A household floor robot drives on two wheels and needs grip on tile, wood and rugs, and on the edges of 10 mm door sills. The tyre goes round an ABS hub 57 mm in diameter and 16 mm wide, which is straight for its inner 1.8 mm and then tapers by 0.6° to 56.7 mm at its outer face, and whose axle runs 32.5 mm above the floor; a motor stands 34.4 mm from the axle's centre, and the neighbouring gear case is 1 mm beyond the hub's outer face, and 0.4 mm at one small boss beside the tyre. Each wheel carries up to 12 N and pushes with up to 11 N at the tread. Floors may be wet, marks are not allowed, and 120,000 are needed a year.

The axle height sets the diameter at 65 mm, which leaves 4 mm of soft material round the hub and 1.9 mm to the motor. I mould thermoplastic elastomer straight over the hub. It must be a grade made for ABS, as many others hold only to polypropylene. Such a grade bonds to the ABS, so 11 N of push cannot make the tyre creep, and nobody has to stretch a ring on by hand.

Grip on a sill needs edges that can catch. The tread has two rows, each 8 mm wide, with 24 cross grooves 2.4 mm wide and 1.5 mm deep. The rows are staggered by half a pitch, so one groove or the other meets the sill about every 4 mm of travel, and the wheel runs smoother than with grooves right across. Below the grooves 2.5 mm remains.

The mould parts between the rows. Each tapers by 0.6° toward its side, so the grooves release without slides.

CAD program (CadQuery, mm):

```python
"""Tyre. Two staggered rows of tread blocks, moulded over the hub.

The axle is the z axis, which points out of the robot; z = 0 is the face of the gear case, 1 mm outside the hub.
"""

import math

import cadquery as cq

DRAFT = 0.6
WHEEL_D = 65
WHEEL_W = 16
HUB_D = 57
ARM_PLATE = 1.8  # here the straight part of the hub, at its inner face


def narrowing(height):
    """How far a drafted side moves over the height."""
    return height * math.tan(math.radians(DRAFT))


WHEEL_Z = (-1 - WHEEL_W, -1)

z0, z1 = WHEEL_Z
middle, blocks = (z0 + z1) / 2, 24
draft = narrowing(WHEEL_W / 2)

tyre = (
    cq.Workplane("XZ")
    .polyline(
        [
            (HUB_D / 2, z0),
            (WHEEL_D / 2 - draft, z0),
            (WHEEL_D / 2, middle),
            (WHEEL_D / 2 - draft, z1),
            (HUB_D / 2 - narrowing(WHEEL_W - ARM_PLATE), z1),
            (HUB_D / 2, z0 + ARM_PLATE),
        ]
    )
    .close()
    .revolve(360, (0, 0), (0, 1))
)

# the gaps between the blocks widen from the middle to the ends
for end, start in ((z0, 0.25), (z1, 0.75)):
    gaps = (
        cq.Workplane("XY", origin=(0, 0, end))
        .polarArray(WHEEL_D / 2, start * 360 / blocks, 360, blocks)
        .rect(3 + 2 * draft, 2.4 + 2 * draft)
        .extrude(middle - end, taper=DRAFT)
    )
    tyre = tyre.cut(gaps)

result = tyre
```
